This shaft carries a swing arm beside a beam and turns with it. Measure along the shaft from the arm's outer face.

- Arm block: 0 to 30, bore 15.97, with a 5 mm spring pin across at 15. A washer and an M6 screw close the outer end.
- Plain bushes in the beam, bore 16: 208 to 226 and 314 to 332.
- Crank: bore 15.97, centred at 246.4, located by a 5 mm dowel that slips through the shaft. It brings up to 11 N m.
- Split collars, 11 wide, clamp on beside the bushes, inside the beam.

Both cross pins lie along the arm. In the worst jam the drive pushes the arm block sideways, across the arm, with 1000 N. The gripper is carried by a robot, so weight counts. 50 a year.

Bending at the first bush rules: 1000 N x 193 mm / (pi x 15.875^3 / 32) = 491 MPa. 7075-T6 yields at about 500, so it only just stands the jam, with no margin. Steel would, but adds 0.33 kg a shaft. I keep 7075 and ask that the drive's torque be limited while the arm is down.

Ground 5/8 in bar, 15.875 mm, fits the bushes with 0.125 of play before coating, and needs no turning along its length. It is faced to 331, chamfered 0.5 at both ends and tapped M6, 14 deep, at the arm's end.

Two cross holes are drilled: 5.0 at 15 mm for the spring pin, and 5.1 at 246.4 so that the crank's dowel slips through. Both run along the arm, so the sideways push leaves them on the neutral axis. The rest stays smooth, for the collars to clamp anywhere.

CAD program (build123d, mm):

```python
"""Long shaft."""

from collections import namedtuple
from build123d import *

PX = (1, 0, 0)
NZ = (0, 0, -1)
PITCH = {2.5: 0.45, 3: 0.5, 4: 0.7, 5: 0.8, 6: 1, 8: 1.25, 10: 1.5}
CHEEK_T = 16
Beam = namedtuple("Beam", "track rail_w rail_h rail_seat guide_l guide_w guide_h guide_holes screw screw_depth")
MODULE = Beam(53, 15, 15, (7.5, 5.3), 76, 34, 28, (26, 26), 4, 5)  # profile rail and long block of size 15, tapped M4 x 5
ARM_Y = {"Long": 255, "Short": 156}
SHAFT_D = 15.875
LEVER_T = 30
SPRING_PIN_D = 5
END_TAP = 14
CYLINDER_Y = 10
CRANK_T = 12
ROLLER_GAP = 0.6
YOKE_T = 14
CRANK_PIN_D = 5
CRANK_PIN_HOLE = CRANK_PIN_D + 0.1
CRANK_Y = CYLINDER_Y + YOKE_T / 2 + ROLLER_GAP + CRANK_T / 2


def outside(beam):
    """Y of a cheek's outer face."""
    return beam.track + CHEEK_T / 2


def bore(points, way, d, depth):
    with Locations(*[Plane(p, z_dir=way) for p in points]):
        Cylinder(d / 2, depth, align=(Align.CENTER, Align.CENTER, Align.MAX), mode=Mode.SUBTRACT)


def tap(points, way, m, depth):
    bore(points, way, m, depth)
    bore(points, way, round(m - PITCH[m], 1), depth + 2 * PITCH[m])


def outline(corners, plane=Plane.XY):
    """A sketch through corners (u, v) or (u, v, radius)."""
    with BuildSketch() as sketch:
        Polygon(*[c[:2] for c in corners], align=None)
        for u, v, *radius in corners:
            if radius:
                fillet(sketch.vertices().sort_by_distance((u, v, 0))[0], radius[0])
    return plane * sketch.sketch


def turned(corners):
    """Revolves an outline of (radius, z) about Z."""
    revolve(outline(corners, Plane.XZ), Axis.Z)


def shaft_length(kind):
    return ARM_Y[kind] + LEVER_T / 2 + outside(MODULE)


def rod(d, length):
    r = d / 2
    turned([(0, 0), (r - 0.5, 0), (r, 0.5), (r, length - 0.5), (r - 0.5, length), (0, length)])


kind = "Long"

with BuildPart() as shaft:
    rod(SHAFT_D, shaft_length(kind))
    tap([(0, 0, 0)], NZ, 6, END_TAP)
    bore([(SHAFT_D / 2, 0, ARM_Y[kind] + LEVER_T / 2 - CRANK_Y)], PX, CRANK_PIN_HOLE, SHAFT_D)
    bore([(SHAFT_D / 2, 0, LEVER_T / 2)], PX, SPRING_PIN_D, SHAFT_D)

result = shaft.part
```
